The pedestal of a grill cart is open at the back for its gas cylinder, and this part ties the two side walls together above that opening. It must resist 43 N of sideways push at the top. Heights are from the pedestal's foot. Each side wall offers a flat rear face, ending at 547.5 mm, with 1/4-20 screws 191 mm from the centre line, at 480 and 522 mm. The walls' inner faces are 210 mm from centre there and close in by 4° toward the front. Their top flanges have undersides at about 550 mm, rising 1.7° forward, and want support from below. A grease cup 95 mm across, with its rim at 502 mm, is raised 6 mm and drawn out backward on the centre line. The part stands outdoors, close under a hot grill; 4,000 a year.

Two screws at each end make the joint stiff against leaning. With the side walls taken as pinned at the foot, each end sees 43 × 0.5 / 2 ≈ 11 N m, which over the 42 mm screw pitch is about 260 N a screw. On 1.2 mm sheet that is 260 / (6.35 × 1.2) = 34 MPa of bearing, so 1.2 mm stainless 304 is enough.

The blank is laser-cut and folded once. Its 22 mm flange slides forward under the side walls' top flanges and props them. The flange's front corners are cut off at 12 mm for more room at the converging walls.

Between the ends the web is only 37.5 mm deep. Its lower edge is at 513 mm, which leaves over 10 mm above the cup's rim for the 6 mm lift. At the ends, ears 33 mm wide reach down to 468 mm to take the lower screws.

CAD program (CadQuery, mm):

```python
"""Rear brace. Its inner face is y = 0."""

from math import cos, radians, sin, tan
import cadquery as cq

QUARTER_HOLE = 7.1
T = 1.2  # bent to an inside radius of its thickness
SIDE_T = 2  # the side walls' sheet; thicker, as their plain top flanges carry the grill
SEAM_Y = -71
REAR_Y = 183
SPLAY = 4
SIDE_H = 560
TOP_SLOPE = 1.7
SMALL_BREAK = 3
BRACE_H, BRACE_FLANGE, BRACE_END, BRACE_EAR_W = 37.5, 22, 207.5, 33
BRACE_HOLE_X, BRACE_HOLE_Z, BRACE_EAR_Z = 191, (522, 480), 468
SIDE_L = (REAR_Y - SEAM_Y) / cos(radians(SPLAY))
BRACE_TOP = SIDE_H - SIDE_T - (SIDE_L + T) * tan(radians(TOP_SLOPE))


def polar(r, angle):
    return cq.Vector(r * cos(radians(angle)), r * sin(radians(angle)))


top = cq.Vector(T, BRACE_TOP)  # the flange props the side panels' top flanges
flange_end = top - polar(BRACE_FLANGE, -TOP_SLOPE)
inner_z = BRACE_TOP - T * tan(radians(45 - TOP_SLOPE / 2))

brace = (
    cq.Workplane("YZ")
    .polyline([
        (T, BRACE_EAR_Z),
        top,
        flange_end,
        flange_end - polar(T, 90 - TOP_SLOPE),
        (0, inner_z),
        (0, BRACE_EAR_Z),
    ])
    .close()
    .extrude(BRACE_END, both=True)
)
brace = brace.edges(cq.selectors.NearestToPointSelector((0, T, BRACE_TOP))).fillet(2 * T)
brace = brace.edges(cq.selectors.NearestToPointSelector((0, 0, inner_z))).fillet(T)

opening = (
    cq.Workplane("XZ")
    .center(0, BRACE_TOP / 2 - BRACE_H)
    .rect(2 * (BRACE_END - BRACE_EAR_W), BRACE_TOP)
    .extrude(-T)
    .edges("|Y")
    .fillet(2)
)
holes = (
    cq.Workplane("XZ")
    .pushPoints([(s * BRACE_HOLE_X, z) for s in (-1, 1) for z in BRACE_HOLE_Z])
    .circle(QUARTER_HOLE / 2)
    .extrude(-T)
)
brace = brace.cut(opening).cut(holes)

brace = brace.edges("|Y").edges("<Z").fillet(SMALL_BREAK)
flange_normal = cq.Vector(0, sin(radians(TOP_SLOPE)), cos(radians(TOP_SLOPE)))
brace = brace.edges(cq.selectors.ParallelDirSelector(flange_normal)).chamfer(12)  # clears the splayed walls

result = brace
```
